The oil tank of this bicycle lamp is made in two shells, and yours is the lower one. Heights are from the surface the lamp stands on when it is off the bicycle.

The upper shell ends in an upright skirt from 10.5 to 13.5 mm. Its inner face is a rounded rectangle, 60.2 x 71.2 mm with corners of 14.6 mm radius. Your shell closes it for good, oil-tight, and nothing may stand out past the skirt. The joint stays below 100 °C.

Below the joint we want about 30 ml of room for cotton and oil, and a flat foot so that the lamp stands by itself. Lamp oil is inside; rain and road dirt are outside. The load is slight: the oil's weight in jolts of 5 g, under 2 N. The run is 30,000 a year.

A seamless pan has only one joint to leak, so I draw the shell from a single blank of 0.4 mm DC01 steel. It is tinned on both faces, against rust and for the solder, and enamelled outside after soldering.

The lip stands upright inside the skirt with 0.05 mm of gap all round, which draws solder in. It rises to 12.9 mm, and above its bend the close lap is about 1.6 mm high. Just below, the wall steps inward by 1.8 mm, and the body of the pan stays well inside the skirt.

From there the wall slopes in at about 23 degrees to the floor. That lets the pan leave its punch easily, and it still holds about 30 ml. The floor's edge has an inside radius of 6 mm, fifteen times the thickness, so the thin sheet draws without tearing. The flat foot left inside that radius is about 40 x 51 mm.

CAD program (CadQuery, mm):

```python
"""Tank bottom."""

from math import tan
import cadquery as cq

THIN = 0.4
SOLDER_GAP = 0.05
TANK_D = 61
TANK_W = 72
TANK_R = 15
SEAM_Z, SEAM_H, SEAM_OUT = 10.5, 3, 1.8
FLOOR_IN = 6.5
FLOOR_R = 6
CROWN_IN = 13.5


def sheet(workplane, t, *corners):
    """Section of bent sheet. Corners of its middle line: (u, v, inside radius)."""
    points = [cq.Vector(*corner[:2]) for corner in corners]
    ends = [points[0]]
    for before, corner, after, (*_, r) in zip(points, points[1:], points[2:], corners[1:]):
        back, on = (before - corner).normalized(), (after - corner).normalized()
        reach = (r + t / 2) / tan(back.getAngle(on) / 2)
        ends += [corner + back * reach, corner + on * reach]
    ends.append(points[-1])
    legs = list(zip(ends[::2], ends[1::2]))

    # up one face of the sheet, down the other
    section = workplane
    for face, way in enumerate((legs, [(b, a) for a, b in reversed(legs)])):
        for i, (a, b) in enumerate(way):
            side = (b - a).normalized().cross(cq.Vector(0, 0, -1)) * (t / 2)
            first, last = a + side, b + side
            if i:
                section = section.tangentArcPoint(first, relative=False)
            elif face:
                section = section.lineTo(first.x, first.y)
            else:
                section = section.moveTo(first.x, first.y)
            section = section.lineTo(last.x, last.y)
    return section.close()


def tank_bottom_line():  # its lip is soldered inside the top's skirt
    lip = -1.5 * THIN - SOLDER_GAP
    return [(-CROWN_IN, THIN / 2), (-FLOOR_IN, THIN / 2, FLOOR_R), (lip - SEAM_OUT, SEAM_Z - 0.6, 2 * THIN), (lip, SEAM_Z, 2 * THIN), (lip, SEAM_Z + SEAM_H - 0.6)]


x, y = TANK_D / 2, TANK_W / 2
outline = (
    cq.Workplane("XY")
    .moveTo(x, TANK_R - y)
    .lineTo(x, y - TANK_R)
    .tangentArcPoint((x - TANK_R, y), relative=False)
    .lineTo(TANK_R - x, y)
    .tangentArcPoint((-x, y - TANK_R), relative=False)
    .lineTo(-x, TANK_R - y)
    .tangentArcPoint((TANK_R - x, -y), relative=False)
    .lineTo(x - TANK_R, -y)
    .tangentArcPoint((x, TANK_R - y), relative=False)
    .close()
)

wall = sheet(
    cq.Workplane("XZ", origin=(x, TANK_R - y, 0)), THIN, *tank_bottom_line()
).sweep(outline)

floor = (
    cq.Workplane("XY")
    .box(TANK_D - 2 * CROWN_IN, TANK_W - 2 * CROWN_IN, THIN, centered=(True, True, False))
    .edges("|Z")
    .fillet(TANK_R - CROWN_IN)
)

result = wall.union(floor)
```
